- Closes the rear of a sealed robot-joint reducer and carries one end of its hollow input shaft. 3,000 a year; low mass matters.
- Heights run from the shaft's rear end.
- Ball bearing, 37 mm outside: 6.8 to 13.8 mm. It pushes rearward with up to 220 N, and sideways with 50 N.
- Shaft seal, 35 × 6 mm: 0 to 6 mm.
- Circular spline, 59.97 mm across: its flat face lies at 14 mm and must be centred on the shaft. Its tooth gaps reach 44.45 mm across; grease must not pass outward from there. Four pockets for screw heads in that face, at 0, 90, 180 and 270 degrees, reach in to 48 mm across.
- M3 bolts pass through on a 54 mm circle, every 18 degrees except at 0, 90, 180 and 270. Fourteen places stay free for the customer; two may hold this part.
- The customer's part has a 45 mm H7 centring bore, 10 mm deep. The clamped joint passes 87 N m.
- Dust and splashes outside.

The cover has to line up a bearing, a seal and a gear, so it is a turned part: 7075-T6 bar, two chuckings, then grooved and drilled, and clear anodised. Aluminium keeps it light.

A 45 mm boss, 8.5 mm high, enters the customer's bore. Behind it a 64 mm flange, 5.5 mm thick, takes the bolts. A lip with a 60 mm bore reaches 2.5 mm over the spline and centres it.

The bearing slides in a 37.01 mm seat against a 0.8 mm web. The web can be thin, because the metal outside the 35 mm seal bore backs the bearing's rim.

An O-ring groove starts at 45 mm, just outside the tooth gaps, and ends at 47.6 mm, inside the bolt holes and 0.2 mm short of the spline's screw pockets. It is 0.75 mm deep and squeezes a 1 mm cord by a quarter.

Two opposite holes, at 108 and 288 degrees, have 6 mm counterbores, 2 mm deep, so that the heads of the cover's own screws stay below the customer's face. These must be button heads, 1.65 mm high; a cap head, 3 mm high, would stand out by 1 mm.

CAD program (CadQuery, mm):

```python
"""Rear cover."""

import math
import cadquery as cq

EDGE = 0.3
LEAD_IN = 0.5
HOLE_EDGE = 0.2
BOLT_HOLE_D = 3.5
COUNTERBORE_D, COUNTERBORE_DEPTH = 6, 2
INNER_PCD, INNER_PLACES, SPLINE_SCREWS = 54, 20, 4
INNER_ANGLES = [k * 360 / INNER_PLACES for k in range(INNER_PLACES)]
SPLINE_SCREW_ANGLES = INNER_ANGLES[:: INNER_PLACES // SPLINE_SCREWS]
INNER_BOLT_ANGLES = [a for a in INNER_ANGLES if a not in SPLINE_SCREW_ANGLES]
REAR_SCREW_ANGLES = [108, 288]
BEARING_D = 37
SEAT_D = BEARING_D + 0.01  # H7: the bearing's outer ring slides in it
SEAL_D, SEAL_W = 35, 6  # shaft seal TC 25 x 35 x 6, in an H8 bore
SMALL_GROOVE_W = 1.3
SMALL_GROOVE_DEPTH = 0.75
REAR_GROOVE_BORE = 45
BOSS_D = 45
WEB_BORE, WEB_T = 33, 0.8  # shoulder between seal and bearing
REAR_D, REAR_BOSS_H, REAR_PLATE_T, REAR_LIP_H = 64, 8.5, 5.5, 2.5
SPLINE_D = 60
Z_SPLINE = REAR_BOSS_H + REAR_PLATE_T
Z_REAR_BEARING = SEAL_W + WEB_T
# diameter, height, chamfer
REAR_COVER_SECTION = [
    (SEAL_D, 0, LEAD_IN),
    (BOSS_D, 0, EDGE),
    (BOSS_D, REAR_BOSS_H, 0),
    (REAR_D, REAR_BOSS_H, EDGE),
    (REAR_D, Z_SPLINE + REAR_LIP_H, EDGE),
    (SPLINE_D, Z_SPLINE + REAR_LIP_H, EDGE),
    (SPLINE_D, Z_SPLINE, 0),
    (SEAT_D, Z_SPLINE, LEAD_IN),
    (SEAT_D, Z_REAR_BEARING, 0),
    (WEB_BORE, Z_REAR_BEARING, 0),
    (WEB_BORE, SEAL_W, 0),
    (SEAL_D, SEAL_W, 0),
]


def half_section(corners):
    """The outline of a turned piece, right of its axis."""
    places = [cq.Vector(d / 2, z) for d, z, _ in corners]
    points = []
    for i, (_, _, size) in enumerate(corners):
        here = places[i]
        if size:
            before, after = places[i - 1], places[(i + 1) % len(places)]
            points.append(here + (before - here).normalized() * size)
            points.append(here + (after - here).normalized() * size)
        else:
            points.append(here)
    return [(p.x, p.y) for p in points]


def polar(radius, angle):
    return radius * math.cos(math.radians(angle)), radius * math.sin(math.radians(angle))


def on_rear_face(pcd, angles):
    """Places on a bolt circle of the rear face, whose y axis points to -y."""
    return [polar(pcd / 2, -a) for a in angles]


rear_face = cq.Workplane(cq.Plane(origin=(0, 0, REAR_BOSS_H), xDir=(1, 0, 0), normal=(0, 0, -1)))
bolt_places = on_rear_face(INNER_PCD, [a for a in INNER_BOLT_ANGLES if a not in REAR_SCREW_ANGLES])
screw_places = on_rear_face(INNER_PCD, REAR_SCREW_ANGLES)

cover = (
    cq.Workplane("XZ")
    .polyline(half_section(REAR_COVER_SECTION))
    .close()
    .revolve(360, (0, 0, 0), (0, 1, 0))
)
cover = (
    cover.copyWorkplane(rear_face)
    .pushPoints(bolt_places)
    .cskHole(BOLT_HOLE_D, BOLT_HOLE_D + 2 * HOLE_EDGE, 90, REAR_PLATE_T)
)
cover = (
    cover.copyWorkplane(rear_face)
    .pushPoints(screw_places)
    .cboreHole(BOLT_HOLE_D, COUNTERBORE_D, COUNTERBORE_DEPTH, REAR_PLATE_T)
)
cover = (
    cover.copyWorkplane(rear_face)
    .pushPoints(screw_places)
    .cskHole(BOLT_HOLE_D, COUNTERBORE_D + 2 * HOLE_EDGE, 90, COUNTERBORE_DEPTH)
)

# O-ring groove
groove = (
    cq.Workplane("XY", origin=(0, 0, Z_SPLINE))
    .circle(REAR_GROOVE_BORE / 2 + SMALL_GROOVE_W)
    .circle(REAR_GROOVE_BORE / 2)
    .extrude(-SMALL_GROOVE_DEPTH)
)

result = cover.cut(groove)
```
